- Cradles a patient's forearm beside a tilt table and keeps it from slipping off sideways or backwards.
- Datum: axis of the steel support bar; x from its socket towards the wrist.
- Bar: 25 mm round up to x = 32, then milled to a flat 10 mm thick, 5 mm above and below the axis. It ends at x = 300 and has M5 threads through the flat at x = 100 and 285.
- The bar enters from behind the elbow and is padded on top. It takes the patient's weight directly, up to 660 N.
- A 12 mm foam liner is glued inside. About 80 mm of width should remain for the arm at the rim.
- A 38 mm strap passes round the outside at x = 235.
- The wrist and hand must be free to leave forwards.
- Wiped with disinfectant; touched by bare skin.
- 300 a year, the same part for left and right.

Since the bar takes the weight, the shell only has to guide the arm. That allows a thin plastic trough with the bar lying inside it, on its floor. I mould it in ABS with a 3 mm wall.

It is about 340 mm long and 110 mm wide at the rim. Less two walls and two liners, that leaves 80 mm for the arm. The elbow end is closed and rounded, and the wrist end is open. The rim falls from the elbow towards the wrist, so the hand can leave easily. The lower edges have a 40 mm radius, which suits the arm and the strap outside.

The edges of the rim, the wrist end and the slot for the bar are rounded to 1 mm, inside and out. The liner starts only at x = 80, so at the elbow end bare skin can press on them, and fingers can curl round the wrist end. Square edges would dig in there, and behind the elbow the slot's outer edge would be a wedge of about 30°. The slot's corners have a radius of 8 mm, so that the rounding runs smoothly round them; the bar still passes. None of this needs slides.

All sides have 2° of draft. The slot where the bar enters and the two 5.5 mm screw holes all run in the direction of opening, so a simple two-part mould without slides will do. That keeps the tool affordable at 300 a year. The shape is symmetrical, so one mould serves both arms.

CAD program (FreeCAD, mm):

```python
"""Forearm shell."""

import math
import FreeCAD as App
import Part
from FreeCAD import Vector

CLEAR = {3: 3.4, 4: 4.5, 5: 5.5, 6: 6.6, 8: 9, 10: 11}
ARM_BAR_D = 25
ARM_BAR_FLAT = 10
SHELL_SCREW_X = (100, 285)
SHELL_ENDS, SHELL_W, SHELL_R, SHELL_T, SHELL_RIM, SHELL_DRAFT = (32, 372), 110, 40, 3, (72, 54), 2
SHELL_LOW = -ARM_BAR_FLAT / 2 - SHELL_T
SHELL_EDGE = 1  # radius of the edges that bare skin can reach
Y = Vector(0, 1, 0)
Z = Vector(0, 0, 1)


def oblong(x0, x1, y0, y1, r, z):
    """A wire round a rectangle with rounded corners, at height z."""
    k = r * (1 - math.sqrt(0.5))
    corners = [
        ((x0, y0 + r), (x0 + k, y0 + k), (x0 + r, y0)),
        ((x1 - r, y0), (x1 - k, y0 + k), (x1, y0 + r)),
        ((x1, y1 - r), (x1 - k, y1 - k), (x1 - r, y1)),
        ((x0 + r, y1), (x0 + k, y1 - k), (x0, y1 - r)),
    ]
    corners = [[Vector(x, y, z) for x, y in corner] for corner in corners]
    edges = []
    for corner, following in zip(corners, corners[1:] + corners[:1]):
        edges.append(Part.Arc(*corner).toShape())
        edges.append(Part.LineSegment(corner[2], following[0]).toShape())
    return Part.Wire(edges)


SHELL_LEAN = math.tan(math.radians(SHELL_DRAFT))


def under_rim():
    """The room below the shell's rim and behind its wrist end."""
    (x0, x1), (z0, z1), low = SHELL_ENDS, SHELL_RIM, SHELL_LOW - 25
    corners = [(x0 - 25, low), (x1, low), (x1 - (z1 - low) * SHELL_LEAN, z1), (x0 - 25, z0)]
    points = [Vector(x, -SHELL_W, z) for x, z in corners]
    return Part.Face(Part.makePolygon(points + points[:1])).extrude(Y * (2 * SHELL_W))


def trough_side(inset, z):
    return SHELL_W / 2 - inset + (z - SHELL_RIM[1]) * SHELL_LEAN


def trough(inset):
    low, top, far = SHELL_LOW + inset, SHELL_RIM[0] + 10, SHELL_ENDS[1] + 2 * SHELL_R + 20
    plans = []
    for z in (low, top):
        y = trough_side(inset, z)
        plans.append(oblong(SHELL_ENDS[0] + SHELL_W / 2 - y, far + y, -y, y, y - 8, z))
    form = Part.makeLoft(plans, True, True)
    return form.makeFillet(SHELL_R - inset, [e for e in form.Edges if e.CenterOfMass.z < low + 0.01])


outside, inside, r = trough(0), trough(SHELL_T), ARM_BAR_D / 2 + 0.5
shell = outside.cut(inside).common(under_rim()).removeSplitter()

# the arm bar enters
x0, x1, height = SHELL_ENDS[0] + 8, SHELL_ENDS[0] + 48, 40
d = height * SHELL_LEAN
entry = Part.makeLoft([
    oblong(x0, x1, -r, r, 8, SHELL_LOW),
    oblong(x0 - d, x1 + d, -r - d, r + d, 8 + d, SHELL_LOW + height),
], True, True)
shell = shell.cut(entry)

for x in SHELL_SCREW_X:
    shell = shell.cut(Part.makeCylinder(CLEAR[5] / 2, SHELL_T, Vector(x, 0, SHELL_LOW), Z))
shell = shell.removeSplitter().Solids[0]

rim = max(shell.Faces, key=lambda f: f.CenterOfMass.z).Edges
wrist = max(shell.Faces, key=lambda f: f.CenterOfMass.x).Edges
wrist = [e for e in wrist if not any(e.isSame(other) for other in rim)]
# from here the rounding runs on all round the slot
slot = [
    e for e in shell.Edges
    if SHELL_ENDS[0] + 47 < e.CenterOfMass.x < SHELL_ENDS[0] + 49
    and e.BoundBox.XLength < 0.01 and e.BoundBox.ZLength < 0.01
]
shell = shell.makeFillet(SHELL_EDGE, rim + wrist + slot)

result = shell
Part.show(result)
```
